- Long side of a roof curb's lower sleeve, anchored to a roof that rises 1:12 along it. 500 a year, outdoors.
- Datum: roof surface, outer face, mid-length; heights are plumb.
- Roof landing: at least 60 mm wide, outwards.
- End walls butt on the inner face. Their outer faces are 1121 mm apart, plumb up to 152 mm (downhill) and 102 mm (uphill), then lean in 10°.
- An upper sleeve passes 1 mm outside the datum face and tilts up to 4.8° across the wall. Its lower edge is up to 203 mm high on this roof, and about 213 mm on one that falls across the wall; overlap at least 38 mm.
- Screw columns: 411 and 30 mm downhill, 351 mm uphill.
- Screws at 121 and 146 mm grip an upright face and share 3.9 kN, up or down.
- Screws at 222 and 248 mm grip only the sleeve. Their points reach 15.5 mm inside it.

The sleeve's tilt and the screw points shape this wall. It is 2 mm galvanised steel, laser cut and folded twice, with a 76 mm foot. A lower screw bears with 3900/6/(6.3 x 2) = 52 MPa.

The height of 254 mm gives 51 mm of overlap at the downhill end, and about 41 mm on a roof that falls across the wall. The wall is upright to 152 mm, just above the second screw row, and then leans in 6°. That is more than the sleeve's 4.8°, so above the knee the gap still widens upwards when the sleeve tilts.

At 222 mm the lean has set the wall only about 8 mm inside the sleeve, and the points reach 15.5 mm. Three notches, 19 mm wide and 40 mm deep, let them through. They sit about 20 mm uphill of the columns' feet, because a plumb column crosses the raked wall at a slant.

Both ends are cut to the end walls' outline: plumb on the 1:12 roof, then leaning in by 10°.

The part in OpenSCAD (millimetres):

```openscad
// Base side wall back. The origin is the brief's datum; x runs uphill along the roof, and z stands square to the roof, not plumb.

$fn = 96;

INCH = 25.4;
LENGTH = 44.0625 * INCH;
SHEET = 1.5;
WALL = 2;
CORNER = 3; // on the corners that stand out
RAIL_PLAY = 0.5; // on either side of the upper sleeve's wall, in the rail that caps it
WALL_SET = SHEET + RAIL_PLAY + WALL; // from that rail's inner face to the upper sleeve's outer face
OUT_L = LENGTH + 2 * WALL_SET;
IN_L = OUT_L - 2 * WALL;
SLOPE = 1 / 12;
PITCH = atan(SLOPE);
SIN = sin(PITCH);
COS = cos(PITCH);
FOOT = 3 * INCH;
BASE_H = 10 * INCH; // overlaps the upper sleeve by 1.5 in or more at every setting
PLAY = 1; // between the upper sleeve and the plumb part of each base wall
BASE_L = IN_L - 2 * PLAY;
// above these the walls lean in, which leads the upper sleeve on and lets it tilt
KNEE = 6 * INCH;
UPHILL_KNEE = 4 * INCH;
SIDE_LEAN = 6;
END_LEAN = 10;
COLUMN_PITCH = 15 * INCH;
FIRST_SPLICE = 6 * INCH; // the first splice lies 6 in at most from the downhill corner
SIDE_COLUMNS = [for (n = [0:2]) FIRST_SPLICE - OUT_L / 2 + n * COLUMN_PITCH];
NOTCH_W = 19;
BASE_NOTCH = 40; // in the base's edge, for the points of the top rows
W = WALL / 2;
EPS = 0.01;

heel = 2 * WALL;
end = BASE_L / 2 / COS;
notch_z = BASE_H - BASE_NOTCH;

function arc(centre, r, from, to) =
    let (steps = ceil(abs(to - from) * $fn / 360))
    [for (i = [0:steps]) let (a = from + (to - from) * i / steps) centre + r * [cos(a), sin(a)]];

function reversed(points) = [for (i = [len(points) - 1:-1:0]) points[i]];

// A length of folded sheet along x; the inside radius is one thickness.
module folded_side(length) {
    lean = SIDE_LEAN;
    top = -W - (BASE_H - KNEE) * tan(lean); // mid-sheet
    foot_bend = [WALL, 2 * WALL];
    knee_bend = [-2 * WALL, KNEE - 3 * W * tan(lean / 2)];
    section = concat(
        [[top - W * cos(lean), BASE_H - W * sin(lean)]],
        arc(knee_bend, WALL, lean, 0),
        arc(foot_bend, 2 * WALL, 180, 270),
        [[FOOT, 0], [FOOT, WALL]],
        arc(foot_bend, WALL, 270, 180),
        arc(knee_bend, 2 * WALL, 0, lean),
        [[top + W * cos(lean), BASE_H + W * sin(lean)]]
    );
    rotate([90, 0, 90])
        linear_extrude(length, center = true)
            polygon(section);
}

// A side wall's end, from the foot up: plumb as far as the end wall's knee, then leaning with it.
function raked_edge(x, knee, lean) =
    let (top = x + knee * SIN + (BASE_H + WALL - knee * COS) * tan(PITCH + lean))
    [
        [x + heel * SLOPE, -EPS],
        [x + heel * SLOPE, heel],
        [x + knee * SIN, knee * COS],
        [top, BASE_H + WALL]
    ];

module outline() {
    rotate([90, 0, 0])
        linear_extrude(4 * FOOT, center = true)
            polygon(concat(
                raked_edge(end, UPHILL_KNEE, -END_LEAN),
                reversed(raked_edge(-end, KNEE, END_LEAN))
            ));
}

module notches() {
    for (x = SIDE_COLUMNS)
        translate([x / COS + (notch_z + BASE_NOTCH / 2) * SLOPE, 0, notch_z + BASE_NOTCH])
            cube([NOTCH_W, 4 * FOOT, 2 * BASE_NOTCH], center = true);
}

// the two corners at the tip of the foot
module foot_corners() {
    for (side = [-1, 1])
        translate([side * end + heel * SLOPE, FOOT, -EPS])
            mirror([side < 0 ? 1 : 0, 0, 0])
                linear_extrude(WALL + 2 * EPS)
                    translate([-CORNER, -CORNER])
                        difference() {
                            square(CORNER + EPS);
                            circle(CORNER);
                        }
}

difference() {
    intersection() {
        folded_side(BASE_L + 2 * FOOT);
        outline();
    }
    notches();
    foot_corners();
}
```
